In a robot finger, a pair of these ties the fingertip to the knuckle, so that the tip curls as the finger bends. They work side by side, and we need 2,000 single pieces a year.

Each connects two parallel 2 mm pins, 40.2 mm apart. Across the finger it has the space from 2.45 to 3.8 mm off the mid-plane. Take the fingertip-end pin as datum. A 3 mm hinge pin crosses the link's plane with its centre 3.8 mm away. With the finger fully open that centre is 2.4 mm back along the link and 2.9 mm to one side; as the finger bends it swings round past the link's end. A spring's 2 mm pin crosses the same plane on the same side of the link. It comes nearest with the finger fully bent, when its centre is 11.4 mm back along the link and 2.5 mm from the link's centreline.

One link pulls with 260 N when the fingertip is loaded, and pushes lightly to open the finger. Hinges are open to dust and spray. Fitters should not have to mind which way round it goes.

The space is 1.35 mm thick and the pull is 260 N, so a flat strip of strong sheet does the job. I cut it by laser from hard 301 stainless, 1.21 mm thick, which needs no coating against spray. The eyes are reamed after cutting to 2.03 mm, so the link turns freely on its pins without much backlash.

Each eye has a 2 mm outside radius. The steel beside the hole is then 2 × 0.985 × 1.21 = 2.4 mm², stressed to 109 MPa.

The shank is 2.6 mm wide, which clears the spring's pin by 0.2 mm with the finger fully bent. Carried straight up to the eye, it would pass the hinge pin by only about 0.1 mm with the finger open. I neck it to 2 mm, 2.7 mm from the eye's centre, and the gap becomes 0.3 mm. The neck has 2.4 mm² of section, as much as the eye. Both ends are necked alike, so the link fits either way round.

CAD program (OpenSCAD, mm):

```openscad
// Long coupling link. The origin is on the knuckle-end pin, and x runs to the fingertip-end pin, the brief's datum.

$fn = 96;

LONG_FIRST = 41;
FIRST_LEAN = 6;  // the open finger curves a little toward the palm
TIP_LEAN = 6;
LINK_ROOT = [4.6, -40];
LINK_END = [3.8, 55];
LINK_PIN = 2;
PLAY = 0.03;
LINK_SHEET = 1.21;
LINK_EYE = 2;
LINK_WAIST = 2.6;
LINK_NECK = [2, 2.7, 6];  // width; from the eye to its narrowest, and to the full shank
eps = 0.01;

// [y, z] in a finger, the angle running from its axis toward the palm.
function polar(radius, angle) = radius * [sin(angle), cos(angle)];

// The direction from a circle's centre to where the belt leaves it for the next one.
function way(a, b) =
    atan2(b[1] - a[1], b[0] - a[0])
    + asin((a[2] - b[2]) / norm([b[0] - a[0], b[1] - a[1]])) - 90;

// Points on a corner [u, v, r], from one direction through a turn.
function corner_arc(c, start, turn) =
    let (steps = max(1, ceil($fn * abs(turn) / 360)))
    [for (i = [0:steps])
        let (angle = start + turn * i / steps)
        [c[0], c[1]] + c[2] * [cos(angle), sin(angle)]];

// The outline of a belt that runs anticlockwise round circles [u, v, r]; r < 0: a hollow corner, r = 0: a sharp one.
function belt(corners) =
    let (
        n = len(corners),
        ways = [for (k = [0:n - 1]) way(corners[k], corners[(k + 1) % n])]
    )
    [for (k = [0:n - 1])
        let (
            c = corners[k],
            start = ways[(k + n - 1) % n],
            turn = ((ways[k] - start) % 360 + 360) % 360 - (c[2] < 0 ? 360 : 0)
        )
        each (c[2] == 0 ? [[c[0], c[1]]] : corner_arc(c, start, turn))];

// From the link's pin in the base to its pin in the tip core, as [y, z] in the base.
function link_span(first) =
    polar(first, FIRST_LEAN)
    + polar(LINK_END[0], LINK_END[1] + FIRST_LEAN + TIP_LEAN)
    - polar(LINK_ROOT[0], LINK_ROOT[1]);

// Crosses from behind the knuckle to the front of the middle joint, so that the end segment curls with the first.
// The neck behind the eye passes the middle pin with the finger open.
module coupling_link(first) {
    length = norm(link_span(first));
    narrowest = LINK_NECK[1];
    full = LINK_NECK[2];
    neck = LINK_NECK[0] / 2 + 2;
    waist = LINK_WAIST / 2;
    flank = [
        [narrowest, neck, -2],
        [full, waist, 0],
        [length - full, waist, 0],
        [length - narrowest, neck, -2]
    ];

    difference() {
        linear_extrude(LINK_SHEET)
            polygon(belt([
                [0, 0, LINK_EYE],
                for (c = flank) [c[0], -c[1], c[2]],
                [length, 0, LINK_EYE],
                for (i = [3:-1:0]) flank[i]
            ]));
        for (x = [0, length])
            translate([x, 0, -eps])
                cylinder(d = LINK_PIN + PLAY, h = LINK_SHEET + 2 * eps);
    }
}

coupling_link(LONG_FIRST);
```
